Dust blows through the 3 mm gap between two glazed cupboard doors. Cover it from behind with a part carried by the left door, which shuts first.

Datum: x from the left door's free edge towards the right door, y inwards from the doors' rear faces, z from half height. Both doors are 791 high. The right one begins at x = 3 and shuts flush with the left.

Steel strikes cover the last 12 mm of the left door at top and bottom, from x = −36.5 to −6.5. Fixed magnet housings reach 11 mm past the level of the door's ends. A washer 12 across sits at x = −21.5, z = 0. Shelf fronts stand at y = 12.

If the left door is pulled first, this part pushes the right one open against 14 N. We need 200 a year, for heated rooms.

A plain strip of planed oak, 23 × 6 mm, does this with one saw cut to length. It matches the movement and colour of an oak door and is glued to the left door's rear face.

It laps 15 mm onto that door, which is as far as it can go: the washer's edge is at 15.5 mm. On the other side it projects 8 mm, so it crosses the gap and lies 5 mm behind the right door. That lap also takes the 14 N push, spread along the strip.

At 6 mm thick it stays 6 mm clear of the shelves.

It is 755 mm long, 18 mm short of the door at each end. That clears the strikes by 6 mm and the magnet housings by 7 mm. The gap stays open over those short ends, which is the price of keeping the catches there.

The part in CadQuery (millimetres):

```python
"""Upper dust strip."""

import cadquery as cq

HEIGHT = 1985
BOARD_T = 20
COUNTER_T = 22
RAIL_Z = 578  # underside of the drawer rails
POCKET_H = 98  # opening for the drawers
NICHE_H = 352
CROWN_H = 60
COUNTER_RAIL_Z = RAIL_Z + BOARD_T + POCKET_H
BASE_H = COUNTER_RAIL_Z + BOARD_T
COUNTER_Z = BASE_H + COUNTER_T
UPPER_Z = COUNTER_Z + NICHE_H + BOARD_T
CROWN_Z = HEIGHT - CROWN_H
TOP_Z = CROWN_Z - BOARD_T
GAP = 2
GLAZED_H = TOP_Z - UPPER_Z - 2 * GAP
DUST_W, DUST_T, DUST_LAP, DUST_SHORT = 23, 6, 15, 18

door_h = GLAZED_H

strip = cq.Workplane("XY", origin=(-DUST_LAP, 0, 0)).box(
    DUST_W, DUST_T, door_h - 2 * DUST_SHORT, centered=(False, False, True)
)

result = strip
```
